A sheet hood covers the drive on a robot's moving carriage. This is its left end wall, through which all the carriage's cables and hoses enter.

Measure from the hood's front edge and from the underside of the carriage plate.

- The hood's shell is 1.5 mm steel, 325 long and 276 high, with both upper corners rounded to 130 mm. The wall closes its end.
- The carriage plate is 23 thick. Its left edge has one M5 thread, 313 mm from the front and 10 mm up.
- Lines up to 11 mm thick cross the wall between 55 and 284 mm from the front, at heights from 35 to 96 mm.
- For service the hood is lifted straight up while all lines stay connected.
- The carriage accelerates at up to 13 m/s². The area is fenced, so fingers can't reach in.

Build rate: 60 robots a year, one wall in each.

Lifting the hood over connected lines settles the shape: the opening can't be a hole, it has to be a gate that is open at the bottom.

The wall is laser-cut from the same 1.5 mm DC01 as the shell, so the two weld together easily and are powder-coated as one. Its outline follows the shell's, 325 x 276 with 130 mm corners.

The gate runs from 50 to 295 mm from the front, which leaves the outermost lines 5 mm at the front and 11 mm at the back. It is 130 high, 34 mm above the highest line, and its upper corners are rounded to 15 mm.

A bare cut edge would chafe the lines: at 13 m/s² they, which hang free here, are thrown toward the gate's sides with 1.3 times their weight, and the foremost has only 5 mm to the sheet. So after coating, the gate gets push-on rubber edge trim for 1 to 2 mm sheet, of a kind that bends round the 15 mm corners. About 440 mm of it runs across the top and down both sides to 25 mm above the datum, where it stays clear of the carriage plate and still reaches 10 mm below the lowest line. The trim stands about 2 mm into the gate, so the foremost line keeps 3 mm, and beyond that it meets rubber.

Two legs remain, 50 mm wide in front and 30 mm behind. The rear one has the 5.5 mm hole for the M5 screw. Above the gate 146 mm of sheet stays whole and ties the legs together.

The part in OpenSCAD (millimetres):

```openscad
// Hood left cheek; x runs to the back and is 0 at 135 behind the hood's front edge, y runs up from the carriage plate's underside, z through the sheet toward the shell.

$fn = 360;
eps = 0.01;

CLEAR_5 = 5.5;  // clearance hole of an M5 screw

SKIN = 1.5;
HOOD_FRONT = -135;
HOOD_BACK = 190;
HOOD_H = 276;
HOOD_R = 130;
HOOD_SCREW_Z = 10;
HOOD_LEFT_SCREWS = [178];

// push-on rubber trim covers the gate's edge from y = 25 up
GATE_FRONT = -85;
GATE_BACK = 160;
GATE_H = 130;
GATE_R = 15;


// A rectangle from y0 up to y1 with its two upper corners rounded.
module arch(x0, x1, y0, y1, r) {
    hull() {
        translate([x0, y0]) square([x1 - x0, y1 - r - y0]);
        for (x = [x0 + r, x1 - r])
            translate([x, y1 - r]) circle(r);
    }
}


linear_extrude(SKIN)
    difference() {
        arch(HOOD_FRONT, HOOD_BACK, 0, HOOD_H, HOOD_R);
        arch(GATE_FRONT, GATE_BACK, -eps, GATE_H, GATE_R);
        for (x = HOOD_LEFT_SCREWS)
            translate([x, HOOD_SCREW_Z]) circle(d = CLEAR_5);
    }
```
